When a prosthetic finger bends at the knuckle, this rod makes its middle joint bend too. With the finger straight, the knuckle axis as datum and z toward the finger's back, the rod joins a fixed 3 mm pin at x = −2.8, z = −4.0 mm to a 2 mm pin on the middle segment at x = 34.0, z = 5.3 mm. It turns on both pins while the knuckle moves from −5 to 90°, runs in a slot 3.3 mm wide, and has to pass on the palm side of a 4.6 mm hub round the knuckle axis. Further along the finger it has to clear the middle joint's 2 mm pin at x = 38.0, z = 3.0 mm, the next rod's eye, 3.8 mm across, on its pin at x = 34.8, z = 0.6 mm, and the finger pad, whose underside lies at z = −2.7 mm from x = 17.5 to 30.5 mm. In the worst case, when the finger's overload pin gives way with a load on the tip, it is pushed with 1,730 N. Three fingers of each hand use it, which makes 450 a year.

The pins are 38.0 mm apart, and the straight line between them passes 3.2 mm from the knuckle axis. A straight bar as deep as its eyes would strike the hub, so the rod is bowed toward the palm: its upper edge stays within 0.2 mm of that line and its lower edge lies 3.1 mm below it.

The bow costs strength. Its section is 3.3 × 3.04 mm, with its middle 1.45 mm off the line of push. At 1,730 N that gives 172 MPa of compression and 455 MPa of bending. The push also bows the rod further: against a buckling load of π² × 193,000 × 9.1 / 38.0² = 12,000 N, it raises the bending by about a fifth, to 550 MPa. Together that is about 720 MPa. Hard stainless spring steel 301 bears that, with a yield point near 965 MPa, if the rod is cut across the sheet's rolling direction. Along it, the cold-rolled steel yields sooner under a push.

The eyes have radii of 2.4 and 1.8 mm. The smaller leaves 0.785 mm beside its hole, but the push goes from the pin straight into the rod and hardly loads that wall. The lead-in leaves the 2 mm pin 2.74 mm of the sheet to bear on: 1,730 / (2 × 2.74) = 316 MPa.

A flat outline suits the laser. The holes are reamed to 0.03 mm over the pins, and the sheet leaves 0.13 mm on each side in the slot.

The model, in CadQuery:

```python
"""Finger base link. The origin lies on the axis of the 3 mm pin, not on the knuckle's; x runs to the 2 mm pin, y toward the finger's back, and z through the sheet."""

import math
import cadquery as cq

SEGMENTS = {"long": (38, 27, 25.5), "short": (29, 22, 21.5), "thumb": (31, 24)}
RISE = 3  # the first segment's middle line lies this far above the knuckle pin
PIN_D = 2
PLAY = 0.03
LEAD_IN = 0.3
ANCHOR_1 = (4.9, 125)
CRANK_1 = (4.6, -150)
ANCHOR_2 = (4, 143)
CRANK_2 = (4.2, -143)
THUMB_CRANK, THUMB_REST = (4.6, -135), -15  # the open thumb's tip leans back
LINK_T = 3.04
ANCHOR_D = (3, 2.5)
ANCHOR_EYE_R = (2.4, 1.9)
CRANK_EYE_R = 1.8
LINK_BOWS = {("long", 0): (0.2, -3.1, 20), ("short", 0): (0, -2.5, 19), ("thumb", 0): (0, -2.8, 20), ("long", 1): (-0.3, -2.7, 7), ("short", 1): (-0.3, -2.7, 7)}
BOW_START, BOW_R, LINK_NECK = 4.3, 2.4, (6.8, 1.35)  # the neck passes the next joint's pins: how far from the crank, and its lower edge


def sind(a):
    return math.sin(math.radians(a))


def cosd(a):
    return math.cos(math.radians(a))


def belt(*circles):
    """The outline of a belt laid anticlockwise round circles (x, y, radius); a negative radius is an inside corner, 0 a sharp one."""
    runs = []
    for (x0, y0, r0), (x1, y1, r1) in zip(circles, circles[1:] + circles[:1]):
        way = math.atan2(y1 - y0, x1 - x0) + math.asin((r0 - r1) / math.hypot(x1 - x0, y1 - y0))
        out_x, out_y = math.sin(way), -math.cos(way)
        runs.append(((x0 + out_x * r0, y0 + out_y * r0), (x1 + out_x * r1, y1 + out_y * r1)))
    outline = cq.Workplane("XY").moveTo(*runs[0][0])
    for (_, end), (following, _) in zip(runs, runs[1:] + runs[:1]):
        outline = outline.lineTo(*end)
        if math.dist(end, following) > 1e-6:
            outline = outline.tangentArcPoint(following, relative=False)
    return outline.close()


def polar(radius, angle):
    """(x, z) of a point in a finger; angles count toward the palm."""
    return radius * cosd(angle), -radius * sind(angle)


def linkages(kind):
    """For each link of a digit: the far joint, the anchor, the crank, and the far joint's angle when the digit is open."""
    if kind == "thumb":
        return [((SEGMENTS[kind][0], RISE), ANCHOR_1, THUMB_CRANK, THUMB_REST)]
    return [((SEGMENTS[kind][0], RISE), ANCHOR_1, CRANK_1, 0), ((SEGMENTS[kind][1], 0), ANCHOR_2, CRANK_2, 0)]


def link_length(kind, k):
    joint, anchor, crank, rest = linkages(kind)[k]
    return math.dist(polar(*anchor), [j + c for j, c in zip(joint, polar(crank[0], crank[1] + rest))])


def link_outline(kind, k):
    """A link is bowed so that it passes under the joint behind it."""
    length, (top, low, end), (neck, under), r = link_length(kind, k), LINK_BOWS[kind, k], LINK_NECK, BOW_R
    lower = [(x, low + 1.5, 1.5) for x in (BOW_START - 1, end - 0.5)] + [(length - x, -r - under, -r) for x in (neck, neck / 2)[k:]]
    return belt((0, 0, ANCHOR_EYE_R[k]), *lower, (length, 0, CRANK_EYE_R), *[(x, top + r, -r) for x in (end, BOW_START)])


kind = "long"
k = 0

link = link_outline(kind, k).extrude(LINK_T)
for x, d in ((0, ANCHOR_D[k]), (link_length(kind, k), PIN_D)):
    link = link.faces("<Z").workplane(origin=(x, 0, 0)).cskHole(d + PLAY, d + PLAY + 2 * LEAD_IN, 90)

result = link
```
